A corner piece joins a robot's shoulder joint to its upper arm, at a right angle. Datum: the centre of the joint's mating face, with z along the joint's axis.

- Joint side: lip Ø110, 4 mm thick, 15° flank to a Ø100 neck, 13 mm clear for a clamp ring; Ø80 pilot bore; Ø5 dowel on Ø91, opposite the arm; Ø72 board 11.7 mm deep with three M2.5 screws on Ø64, one of them straight toward the arm.
- Arm side: axis along x at z 74. A Ø90 tube starts at x 60, bored to Ø85.0 for 26 mm. A Ø4 x 8 cross pin enters 12.5 mm from its end, on the side facing the joint.
- Seven leads pass through and must be reachable at the bend. A lid lies at 45° across the outer corner, through the crossing of the axes, with six M3 screws: 71 mm along and 21 mm across, and 53.5 mm across the middle.
- 219 Nm at worst; splashes. 300 a year.

I start from two crossing Ø116 cylinders and cut them off at 45° across the outer corner. The cut is an oval of 164 x 116 mm, large enough for fingers, and through it a cutter can hollow both legs. That makes milling from a 6061-T6 billet practical; coupling and spigot are then turned.

The hollows are 84 x 98 mm with 30 mm corners. Across the bend, 98 mm leaves a 9 mm wall, just enough for the two M3 holes at 53.5 mm. The other way I stay at 84 mm, because the remaining holes enter the legs at 45° and would otherwise break through. The legs' thinnest wall is about 5.5 mm.

On the arm side a Ø84.8 spigot, 25 mm long, is glued into the tube with a 0.1 mm gap. At 219 Nm the glue sees 219,000 / (π x 42.4² x 25) = 1.6 MPa. The hole for the cross pin is reamed 0.02 mm under size, so the pin stays put. A 6.5 mm fillet eases the inner corner.

The part in build123d (millimetres):

```python
"""Shoulder elbow."""

from math import cos, hypot, radians, sin, tan
from types import SimpleNamespace as Sizes
from build123d import *

THREAD = {
    2.5: Sizes(pitch=0.45, core=2.05, free=2.9, bore=5, head=4.5),
    3: Sizes(pitch=0.5, core=2.5, free=3.4, bore=6, head=5.5),
    4: Sizes(pitch=0.7, core=3.3, free=4.5, bore=7.5, head=7),
    5: Sizes(pitch=0.8, core=4.2, free=5.5, bore=9, head=8.5),
    6: Sizes(pitch=1, core=5, free=6.6, bore=11, head=10),
    8: Sizes(pitch=1.25, core=6.8, free=9, bore=15, head=13),
}
LEAD_IN = 0.5
SLIP = 0.04  # off the diameter of a pilot in its H7 bore
BLEND = 6.5  # between port and body, and inside the elbows
LARGE = Sizes(
    name="Large", head_d=116, body_d=102, ridge=73, ridge_r=24, taper=(0, 24), out=75, end=-110,
    end_ridge=68, slim=1, edge=9, cover_m=3, cover_pcd=91, cover_screw=30,
    ring_d=120, ring_w=25, lug_r=66, ring_m=5, ring_screw=20, ring_screw_r=60.5,
    neck_d=100, lip_d=110, lip_t=4, pilot_d=80, dowel_d=5, dowel_pcd=91,  # coupling under the ring
    board_d=72, board_pcd=64, way_d=56, seal_d=112, seal_w=6,
    gear_d=110, gear_t=9, gear_pcd=102, gear_m=4, gear_screw=16, gear_body=90, gear_depth=27.5, gear_out=21, gear_in=33.5,
    out_d=76, out_pcd=57, out_screw=12, in_d=46, in_pcd=40, in_m=3, gear_shaft=35, gear_bore=29, ratio=160,
    stator_d=85, stack=13, coil=5.5, gap_d=63, rotor_bore=51, slots=18, poles=20, bore_d=82, recess_d=96,
    shaft_bore=25, brake_seat=33, flats=31, brake_d=76, brake_pcd=66,
    bearing=(30, 42, 7), spring=(35, 41.6, 0.5, 2, 4), clip=(29, 1.5, 2.3),
    encoder_d=44, cavity_d=95, shield_pcd=88, slot_w=14, channel_x=60, standoff=17,
    elbow_z=74, collar=60, arm_d=90, lid=(85, 59), lid_rim=5, lid_h=22, lid_screws=(71, 21, 53.5), lid_m=3,
    hollow=(84, 98, 30),
)
SMALL = Sizes(
    name="Small", head_d=86, body_d=80, ridge=51, ridge_r=16, taper=(14, 26), out=72, end=-105,
    end_ridge=50, slim=0.5, edge=6, cover_m=2.5, cover_pcd=72, cover_screw=25,
    ring_d=90, ring_w=20, lug_r=50.5, ring_m=4, ring_screw=16, ring_screw_r=45.5,
    neck_d=74, lip_d=82, lip_t=3.5, pilot_d=60, dowel_d=4, dowel_pcd=67,  # coupling under the ring
    board_d=52, board_pcd=45, way_d=38, seal_d=82, seal_w=5,
    gear_d=80, gear_t=7, gear_pcd=74, gear_m=3, gear_screw=12, gear_body=64, gear_depth=28.5, gear_out=20, gear_in=35.5,
    out_d=54, out_pcd=40, out_screw=10, in_d=34, in_pcd=28, in_m=2.5, gear_shaft=24, gear_bore=19, ratio=120,
    stator_d=60, stack=14, coil=4, gap_d=44, rotor_bore=36, slots=12, poles=14, bore_d=58, recess_d=74,
    shaft_bore=17, brake_seat=22, flats=20.6, brake_d=56, brake_pcd=46,
    bearing=(20, 32, 7), spring=(26.4, 31.6, 0.4, 1.6, 3), clip=(19.2, 1.2, 1.75),
    encoder_d=38, cavity_d=75, shield_pcd=66, slot_w=12, channel_x=41, standoff=12,
    elbow_z=55, collar=46, arm_d=66, lid=(62, 43.5), lid_rim=4, lid_h=16, lid_screws=(52, 15.5, 39), lid_m=2.5,
    hollow=(58, 68, 20),
)
FLANK = 15
SPIGOT = 6
O_RING_Z = 3
O_RING_GROOVE = (2, 1.15)
NEST = -1
BOARD_T = 1.6
MATED = 9.5
LEDGE = NEST + 2 * BOARD_T + MATED  # the female side's board seat
BOARD_M, BOARD_SCREW = 2.5, 6
DOWEL_L, DOWEL_IN, DOWEL_FIT, DOWEL_PLAY = 12, 6, 0.02, 0.1  # its hole is reamed under on the male side, and over on the female
DOWEL_OUT = DOWEL_L - DOWEL_IN + 1
GRIP_T = 3
FLANGE_T = 14
SHIELD_BACK = -56
SPIDER_POST = 25
SPIDER_Z = SHIELD_BACK - SPIDER_POST
SPIDER_BACK = SPIDER_Z - GRIP_T
ARM_WALL, ARM_SPIGOT, ARM_BOND, SPIGOT_WALL, HOLLOW_FLOOR = 3, 25, 0.2, 3.5, 22
ARM_SKIM = 1  # a tube's ends are bored this much over its drawn bore
ARM_PIN_D, ARM_PIN_L, ARM_PIN_AT = 4, 8, ARM_SPIGOT / 2  # a cross pin clocks and locks each bonded joint
LID_GRIP = 3
LID_SCREW = 8
DOWN = (Align.CENTER, Align.CENTER, Align.MAX)
FLIP = Rot(180, 0, 0)
for s in (LARGE, SMALL):
    s.shoulder = s.ring_w / 2 + 0.5  # from the mating plane to the body beside the ring
    s.lip_root = s.lip_t + (s.lip_d - s.neck_d) / 2 * tan(radians(FLANK))
    s.front = s.out - s.ring_w / 2 - 1
    s.seat = s.out - FLANGE_T - s.gear_out
    s.input = s.seat - s.gear_in
    s.stack_z = s.input - 2 - s.stack
    s.hub_z = s.slot_floor = s.stack_z - 2
    s.bearing_z = SHIELD_BACK + s.bearing[2]
    s.board_z = SPIDER_BACK - s.standoff
    s.cover_grip = s.cover_screw - 2 * s.cover_m
    s.reader_x = -(s.encoder_d / 2 + 7)
    s.spigot_d = s.arm_d - 2 * ARM_WALL + ARM_SKIM - ARM_BOND
    s.spigot_bore = s.arm_d - 2 * ARM_WALL - 2 * SPIGOT_WALL


def polar(r, angle):
    return r * cos(radians(angle)), r * sin(radians(angle))


def bolt_circle(pcd, count, start=0):
    return [polar(pcd / 2, start + k * 360 / count) for k in range(count)]


def broken(points):
    """The points of a turned profile; a third number is a chamfer at that corner."""
    out = []
    for k, (r, z, *size) in enumerate(points):
        for other in (points[k - 1], points[(k + 1) % len(points)]) if size else ():
            share = size[0] / hypot(other[0] - r, other[1] - z)
            out.append((r + (other[0] - r) * share, z + (other[1] - z) * share))
        if not size:
            out.append((r, z))
    return out


def section(points, plane=Plane.XZ):
    with BuildSketch(plane) as sketch:
        with BuildLine():
            Polyline(*broken(points), close=True)
        make_face()
    return sketch.sketch


def at(plane, points):
    return [plane.location * Pos(*p) for p in points]


def bore(d, depth):
    Cylinder(d / 2, depth, align=DOWN, mode=Mode.SUBTRACT)


def tap_depths(m, grip):
    """Depth of thread and of tap drill for a screw that goes in by grip."""
    thread = round(2 * (grip + 2 * THREAD[m].pitch) + 0.49) / 2
    return thread, thread + round(4 * THREAD[m].pitch + 0.49) / 2


def tapped(m, grip):
    thread, drill = tap_depths(m, grip)
    bore(m, thread)
    bore(THREAD[m].core, drill)


def reamed(d, depth):
    bore(d, depth)
    bore(round(d - 0.2, 1), depth + 0.5)


def male_outside(s):
    """From the root of the lip to the end of the spigot."""
    pilot, (width, depth) = (s.pilot_d - SLIP) / 2, O_RING_GROOVE
    groove = [(pilot, O_RING_Z - width / 2), (pilot - depth, O_RING_Z - width / 2), (pilot - depth, O_RING_Z + width / 2), (pilot, O_RING_Z + width / 2)]
    return [(s.neck_d / 2, -s.lip_root), (s.lip_d / 2, -s.lip_t), (s.lip_d / 2, 0, LEAD_IN), (pilot, 0), *groove, (pilot, SPIGOT, LEAD_IN)]


def male_inside(s):
    nest = s.board_d / 2 + 0.5
    return [(nest, SPIGOT, LEAD_IN), (nest, NEST), (s.way_d / 2, NEST)]


def female_outside(s):
    return [(s.lip_d / 2, 0, LEAD_IN), (s.lip_d / 2, s.lip_t), (s.neck_d / 2, s.lip_root), (s.neck_d / 2, s.shoulder)]


def female_inside(s):
    """From the board's ledge to the mouth."""
    return [(s.way_d / 2, LEDGE), (s.pilot_d / 2, LEDGE), (s.pilot_d / 2, 1.4), (s.pilot_d / 2 + LEAD_IN, 0)]


def dowel_holes(s):
    """One dowel, so that the contacts meet one way only."""
    return bolt_circle(s.dowel_pcd, 1, 180)


def board_holes(s):
    return bolt_circle(s.board_pcd, 3)


def drill_male(s, plane=Plane.XY):
    with Locations(at(plane, dowel_holes(s))):
        reamed(s.dowel_d - DOWEL_FIT, DOWEL_IN)
    with Locations(at(plane.offset(NEST), board_holes(s))):
        tapped(BOARD_M, BOARD_SCREW - BOARD_T)


def drill_female(s, plane=Plane.XY):
    face = Plane(plane.location * FLIP)
    with Locations(at(face, dowel_holes(s))):
        reamed(s.dowel_d + DOWEL_PLAY, DOWEL_OUT)
    with Locations(at(face.offset(-LEDGE), board_holes(s))):
        tapped(BOARD_M, BOARD_SCREW - BOARD_T)


def lid_plane(s):
    return Plane(Pos(0, 0, s.elbow_z) * Rot(0, -45, 0))


def elbow_end(s):
    """Where the tube or the next coupling meets the elbow: z points along the arm."""
    return Plane(Pos(s.collar + (0 if s is LARGE else s.shoulder), 0, s.elbow_z) * Rot(0, 90, 0))


def lid_holes(s):
    x, y, side = s.lid_screws
    return [(x, y), (0, side), (-x, y), (-x, -y), (0, -side), (x, -y)]


def elbow_skin(s):
    """Two crossing legs, cut at 45 degrees and run on past their ends."""
    with BuildPart() as skin:
        with Locations((0, 0, s.elbow_z)):
            Cylinder(s.head_d / 2, 260, rotation=(0, 0, 180))
            Cylinder(s.head_d / 2, 260, rotation=(0, 90, 180))
        split(bisect_by=lid_plane(s), keep=Keep.BOTTOM)
        fillet([e for e in skin.edges() if all(abs((e @ t).X + (e @ t).Z - s.elbow_z) < 0.01 for t in (0.3, 0.5))], BLEND)
    return skin.part


def tube_spigot(s, z, way):
    """The outside of the spigot that is bonded into an arm tube."""
    return [(s.spigot_d / 2, z), (s.spigot_d / 2, z + way * ARM_SPIGOT, 1)]


def cross_pin(s, z, angle=0):
    """Where a cross pin enters an arm tube; z points out of the tube."""
    return Rot(0, 0, angle) * Pos(s.arm_d / 2, 0, z) * Rot(0, 90, 0)


def elbow_end_profile(s):
    """From the outside of the collar to the floor of the hollow."""
    if s is LARGE:
        return [*tube_spigot(s, 0, 1), (s.spigot_bore / 2, ARM_SPIGOT, LEAD_IN), (s.spigot_bore / 2, -10)]
    return [(s.neck_d / 2, -s.shoulder), *male_outside(s), *male_inside(s), (s.way_d / 2, -s.shoulder - 10)]


s = LARGE

end, profile = elbow_end(s), elbow_end_profile(s)
inner = next(k for k, p in enumerate(profile) if p[1] == max(q[1] for q in profile)) + 1
with BuildPart() as elbow:
    add(elbow_skin(s))
    with Locations((s.collar, 0, s.shoulder)):
        Box(200, 200, 200, align=(Align.MAX, Align.CENTER, Align.MIN), mode=Mode.INTERSECT)
    revolve(section([(0, 0), *female_outside(s), (0, s.shoulder)]), Axis.Z)
    revolve(section([(0, 0), (0, HOLLOW_FLOOR), (s.way_d / 2, HOLLOW_FLOOR), *female_inside(s)]), Axis.Z, mode=Mode.SUBTRACT)
    root, top, deep = profile[0][1], profile[inner][1], profile[-1][1]
    add(revolve(section([(0, root), *profile[:inner], (0, top)]), Axis.Z, mode=Mode.PRIVATE).moved(end.location))
    add(revolve(section([(profile[inner][0] + 1, top), *profile[inner:], (0, deep), (0, top + 1), (profile[inner][0] + 1, top + 1)]), Axis.Z, mode=Mode.PRIVATE).moved(end.location), mode=Mode.SUBTRACT)
    for floor in (Plane.XY.offset(HOLLOW_FLOOR), Plane(Pos(s.collar - 8, 0, s.elbow_z) * Rot(0, -90, 0))):  # hollow of each leg
        with BuildSketch(floor):
            RectangleRounded(*s.hollow)
        extrude(amount=2 * s.head_d, mode=Mode.SUBTRACT)
    with Locations(at(lid_plane(s), lid_holes(s))):
        tapped(s.lid_m, LID_SCREW - LID_GRIP)
    drill_female(s)
    if s is SMALL:
        drill_male(s, end)
    else:
        with Locations(end.location * cross_pin(s, ARM_PIN_AT)):
            bore(ARM_PIN_D - DOWEL_FIT, ARM_PIN_L)

result = elbow.part
```
